In a plug's cable gland, this part holds the sheath so that the cores are never pulled. Positions in mm, rearward from its seat in the housing's neck.
- Neck: bore 30, with six ribs at 60°, 3 wide, reaching in to radius 14.1 over the first 5.5. They must stop the part turning.
- A rubber seal lies inside: its flange is clamped by the part's front face; its sleeve is 24.6 across at the front and 23.6 at its end, at 28.2.
- Gland nut: inner cone from radius 13.7 at 31.4 to 8.3 at 37.9, moving forward by up to 7 as it is tightened.
- Sheath: 8 to 16 across. The part must let go again when the nut is slackened.
- Cable pull 80 N; 4 N m on the nut's 37 mm thread.
- Quantity: 500,000 a year.

The cone can only push forward and inward, so the part is a ring with six spring fingers, each ending in a jaw. Acetal is chosen because the fingers must spring back after long clamping.

The ring is 29.6 mm across and 4.5 mm long, with six slots that fit the neck's ribs. Each finger is flat, 1.3 mm thick at the root and 25 mm long up to its jaw, and narrows from 10 to 7.6 mm so that neighbours do not meet as they close. Seven millimetres of nut travel swing it 11.7°; the root strain is 1.5θt/L = 1.5 × 0.204 × 1.3 / 25 = 1.6 %.

Open, the jaws leave 16.2 mm for the cable. Shut, they reach about 6 mm, so they still bite on 8 mm. They are 3.3 mm wide, narrow enough not to touch at that size. Their sloping shoulders run on the cone.

The piece is moulded in a plain open-and-shut tool. The grip at 80 N needs a test.

The part in CadQuery (millimetres):

```python
"""Gripper."""

from math import cos, pi, radians, tan
import cadquery as cq

DRAFT = 0.6
SLOPE = tan(radians(DRAFT))
PLAY = 0.2
NECK_IN_R = 15
RING_L, RING_IN_R, RING_KEY_W = 4.5, 13.6, 3
FINGERS, FINGER_END, FINGER_R, FINGER_T, FINGER_W, FINGER_END_W = 6, 31.5, 13.6, 1.3, 10, 7.6
JAW_AT, JAW_END, JAW_W, JAW_R = 29.5, 35, 3.3, 8.1  # open, the jaws pass a cable of 16; shut, they bite into one of 8
FINGER_ROOT_R, FINGER_DRAFT = FINGER_R + SLOPE * (JAW_AT - RING_L), 1.3  # the inner face's draft thickens a finger toward its jaw


def gripper_bore():
    """The ring's bore, with a flat under each finger."""
    flats = cq.Workplane("YZ").polygon(FINGERS, 2 * (FINGER_ROOT_R - FINGER_T) / cos(pi / FINGERS)).extrude(-RING_L)
    return flats.intersect(cq.Workplane("YZ").circle(RING_IN_R).extrude(-RING_L))


def blade(side, widths):
    """A side outline, cut to its widths: (x, width) from front to back."""
    plan = [(x, width / 2) for x, width in widths]
    plan += [(x, -y) for x, y in plan[::-1]]
    return (
        cq.Workplane("XZ").polyline(side).close().extrude(FINGER_W, both=True)
        .intersect(cq.Workplane("XY").polyline(plan).close().extrude(NECK_IN_R))
    )


def make_gripper():
    """A keyed ring of spring fingers. Each ends in a jaw, on whose shoulder the nut's cone bears."""
    inner = FINGER_ROOT_R - FINGER_T - tan(radians(FINGER_DRAFT)) * (JAW_AT - RING_L)
    arm = blade([(-RING_L, FINGER_ROOT_R - FINGER_T), (-RING_L, FINGER_ROOT_R), (-JAW_AT, FINGER_R), (-FINGER_END, FINGER_R - 0.4),
                 (-FINGER_END, inner + 0.1), (-JAW_AT, inner)],
                [(-RING_L, FINGER_W), (-JAW_AT, FINGER_END_W), (-FINGER_END, JAW_W - 1)])
    jaw = blade([(-JAW_AT, JAW_R), (-JAW_AT, FINGER_R), (-FINGER_END, FINGER_R), (-JAW_END, JAW_R + 1.5), (-JAW_END, JAW_R + 0.8)],
                [(-JAW_AT, JAW_W), (-JAW_END, JAW_W - 0.2)])
    jaw = jaw.edges(cq.selectors.NearestToPointSelector((-FINGER_END, 0, FINGER_R))).fillet(1)
    finger = arm.union(jaw)

    keyways = (
        cq.Workplane("YZ")
        .polarArray(NECK_IN_R, 90, 360, FINGERS)
        .rect(2 * (NECK_IN_R - FINGER_ROOT_R), RING_KEY_W + PLAY)
        .extrude(-RING_L)
    )
    gripper = cq.Workplane("YZ").circle(NECK_IN_R - PLAY).extrude(-RING_L).cut(keyways).cut(gripper_bore())
    for i in range(FINGERS):
        gripper = gripper.union(finger.rotate((0, 0, 0), (1, 0, 0), i * 360 / FINGERS))
    return gripper


result = make_gripper()
```
